- Seals the joint between a motor's housing and its rear cover against dust and oil mist.
- Positions are from the shaft's axis and repeat every 90°.
- The two flat faces are held 0.4 mm apart by metal pads of 2.5 mm radius round the screws at (36.5, 21.5). The pads run out to the body's edge.
- The body is 80 mm square, with a recess along each corner that starts 25 mm from the centre lines.
- The cover's rim is 2 mm wide along the sides. Its inner edge passes each screw at 4.5 mm radius.
- In the housing's face, a flute of 3.5 mm radius opens into the room beside each screw, with its centre at (29.4, 19.7).
- Must not show outside or hang into the room within.
- About 100 °C at full load; the joint is opened for repairs.
- 5,000 a year.

A 0.4 mm gap suits 0.5 mm sheet: the squeeze is 20 %, enough to seal. Rubber keeps its volume, so the strip grows a quarter wider as it is squeezed. Nitrile withstands oil mist and is cheap. At 100 °C it is near its limit, so a new one goes in whenever the cover has been off. A steel-rule die cuts the closed loop in one stroke.

The strip passes inside the screws, so their holes lie outside the sealed room and need no seals of their own. It keeps 0.3 mm from the pads, because rubber caught under a pad would hold the joint open. Between pad and inner edge it is 1.4 mm wide.

Beside each screw the housing's flute takes part of that width. At 3.5 mm radius it comes within 3.8 mm of the screw's centre, while the strip reaches out to 4.2 mm, so up to 0.4 mm hangs over it and only 1.0 mm seals. The housing's designer is therefore asked to bring the flute beside each screw down to 2.8 mm radius before the housing's die is made. It then ends 4.5 mm from the screw, in line with the cover's rim, and all 1.4 mm seals there.

Along the sides, a strip set back only 0.1 mm from the body's edge and not at all from the cover's rim would be 1.9 mm wide. Squeezed, it would swell about 0.24 mm at each edge, and stand 0.14 mm out of the joint and 0.24 mm into the room. So the strip is set back 0.3 mm both from the body's edge and from the cover's rim. It is 1.4 mm wide, along the sides and beside the screws alike, and swells 0.18 mm at each edge, about 0.26 mm at mid-height, so it stays within the joint and clear of the pads. Its bends are rounded to keep that width, because a wider place would swell further.

The model, in build123d:

```python
"""Seam gasket."""

import math
from build123d import *

FRAME = 80
HALF = FRAME / 2
BAND, RECESS_R = 25, 7
COVER_SCREW = (36.5, 21.5)
GASKET_T = 0.5
GASKET_SET_BACK = 0.3  # from both edges of the rim, as room to swell; it also leaves 0.3 to the pad round each screw
WALL = 2
SCREW_BOSS_R = 4.5


def turned(point, angle):
    c, s = math.cos(math.radians(angle)), math.sin(math.radians(angle))
    return (point[0] * c - point[1] * s, point[0] * s + point[1] * c, *point[2:])


def around(points, count=4):
    """The points, repeated evenly about the axis."""
    return [turned(p, 360 * k / count) for k in range(count) for p in points]


def rounded_path(corners, closed=True):
    """Lines and arcs through corners (x, y, z, radius)."""
    points, edges, spans = [Vector(c[:3]) for c in corners], [], []
    for k, here in enumerate(points):
        radius = corners[k][3]
        if not radius:
            spans.append((here, None, here))
            continue
        back, on = (points[k - 1] - here).normalized(), (points[(k + 1) % len(points)] - here).normalized()
        half = math.radians(back.get_angle(on)) / 2
        reach = radius / math.tan(half)
        spans.append((here + back * reach, here + (back + on).normalized() * (radius / math.sin(half) - radius), here + on * reach))
    for k, (start, middle, end) in enumerate(spans):
        if middle is not None:
            edges.append(Edge.make_three_point_arc(start, middle, end))
        if closed or k < len(spans) - 1:
            edges.append(Edge.make_line(end, spans[(k + 1) % len(spans)][0]))
    return Wire(edges)


def outline(corners, z=0):
    """A flat face at height z through corners (x, y, radius), counter-clockwise."""
    return Face(rounded_path([(x, y, z, r) for x, y, r in corners]))


def mouth_corners(grow=0):
    """The inside of the cover's rim, with a boss at each screw, larger all round by grow."""
    half, band = HALF - WALL + grow, BAND - WALL + grow
    x, y = COVER_SCREW[0] - SCREW_BOSS_R + grow, COVER_SCREW[1] - SCREW_BOSS_R + grow
    less = 0.3 * grow  # the ends of the sloping edge rise by less, so that it too moves out by grow
    return around([(half, y, 1.2 + grow), (x, y, SCREW_BOSS_R - grow), (x, band - 0.2 - less, 1.5 + grow),
                   (band + 0.5, band + 3 - less, RECESS_R + WALL - grow), (band, half, 1.8 + grow)])


with BuildPart() as gasket:
    with BuildSketch():  # both edges follow the rim's inside, so the strip keeps its width round the bends
        add(outline(mouth_corners(WALL - GASKET_SET_BACK)))
        add(outline(mouth_corners(GASKET_SET_BACK)), mode=Mode.SUBTRACT)
    extrude(amount=GASKET_T)

result = gasket.part
```
